Design the swinging carrier for both drive units of a small indoor robot; 10 a year. Datum: robot centreline on the floor, x across, y backward, z up.

- Pivot pin along x at y -82, between lugs whose inner faces are at x ±40 and reach back to y -58. Its underside has a flat at z 30 with M4 threads at x ±30.
- Bearing blocks stand at z 30, over x 123.5 to 138.5 and y -17 to 29 on each side, held from below by M5 screws at x ±131, y -10 and 22.
- Motor brackets stand at z 30, with M4 screws from above at x ±97, y -13 and 25.
- Spring seats stand at z 30, at x ±100, y 44, each held from below by a 3.5 mm screw.

The blocks sit inside cup-shaped wheels: 36 mm inner radius about y 6, z 50, open at x ±122 and closed at x ±141.5, with tyres of 50 mm radius. Keep everything above z 20. Worst load: 200 N up at one wheel, x 134. Floors may be wet.

Every neighbour stands at z 30, so the carrier can be one flat plate, and the two wheels rise and fall together. I laser-cut it from 4 mm S235. The bracket holes are tapped M4 in the plate, and zinc plating protects it from wet floors.

The neck is 79.4 mm wide, which leaves 0.3 mm to each lug. Behind it the plate widens to two tongues, 46 mm wide, that carry the bearing blocks. Their lower corners lie 24 mm below the axle and 23 mm to the side, a radius of 33 mm inside the 36 mm cup. The tongues end 3 mm short of the wheel's web. Two ears reach back to the springs.

With 200 N on one wheel, the neck is stressed most, as it is twisted by 200 N x 134 mm = 26.8 N m. On 79.4 x 4 mm that is 3 x 26,800 / (79.4 x 4²) = 63 MPa in shear, about half of what this steel takes before it yields.

The part in FreeCAD (millimetres):

```python
"""Drive cradle. A flat trailing arm under both drives; its tongues reach into the wheels' rims."""

import FreeCAD as App
import Part
from FreeCAD import Vector

GAP = 0.3
WHEEL_D = 100
AXLE_Y, AXLE_Z = 6, WHEEL_D / 2  # the wheels' axle, near the robot's centre of mass
BLOCK_X = 123.5
BLOCK_T = 15
BLOCK_W = 46
BLOCK_FOOT = 20
BLOCK_SCREW_X = BLOCK_X + BLOCK_T / 2
BLOCK_SCREW_Y = 16
MOTOR_X = 83
BRACKET_SCREWS = [(MOTOR_X + 14, y) for y in (-19, 19)]
CRADLE_T, CRADLE_TOP, NECK_HALF, NECK_L = 4, AXLE_Z - BLOCK_FOOT, 40, 34
CRADLE_Z = CRADLE_TOP - CRADLE_T
PIN_SCREW_X = 30
LUG_R = 9
PIVOT_Y = -82
SPRINGS_AT = [(s * 100, 44) for s in (1, -1)]
CLEAR = {2.2: 2.6, 2.5: 2.9, 2.9: 3.4, 3: 3.4, 3.5: 4, 4: 4.5, 5: 5.5, 8: 9}  # clearance holes
UP = Vector(0, 0, 1)
SIDES = (1, -1)


def both_drives(points):
    return [(s * x, AXLE_Y + s * y) for s in SIDES for x, y in points]  # left (+x) and right


BLOCK_SEATS = [(BLOCK_SCREW_X, s * BLOCK_SCREW_Y) for s in SIDES]
PIN_SEATS = [(s * PIN_SCREW_X, PIVOT_Y) for s in SIDES]
CRADLE_THREADS = both_drives(BRACKET_SCREWS)


def holes(points, d):
    return [Part.makeCylinder(d / 2, CRADLE_T + 2, Vector(x, y, CRADLE_Z - 1)) for x, y in points]


def outline(points, z):
    corners = [Vector(x, y, z) for x, y in points]
    return Part.Face(Part.makePolygon(corners + corners[:1]))


(x, y), front, tongue, rear = SPRINGS_AT[0], PIVOT_Y - LUG_R, BLOCK_X + BLOCK_T, AXLE_Y + BLOCK_W / 2
half = [(NECK_HALF - GAP, front), (NECK_HALF - GAP, PIVOT_Y + NECK_L), (BLOCK_X - 4, rear - BLOCK_W), (tongue, rear - BLOCK_W), (tongue, rear),
        (x + 13, rear), (x + 13, y + 12), (x - 13, y + 12), (x - 35, rear)]
p = outline(half + [(-u, v) for u, v in half[::-1]], CRADLE_Z).extrude(UP * CRADLE_T)
p = p.makeFillet(3, [e for e in p.Edges if e.BoundBox.ZLength > CRADLE_T / 2])
p = p.cut(Part.makeCompound(
    holes(PIN_SEATS, CLEAR[4])
    + holes(both_drives(BLOCK_SEATS), CLEAR[5])
    + holes(SPRINGS_AT, CLEAR[4])
    + holes(CRADLE_THREADS, 4)))

result = p
Part.show(result)
```
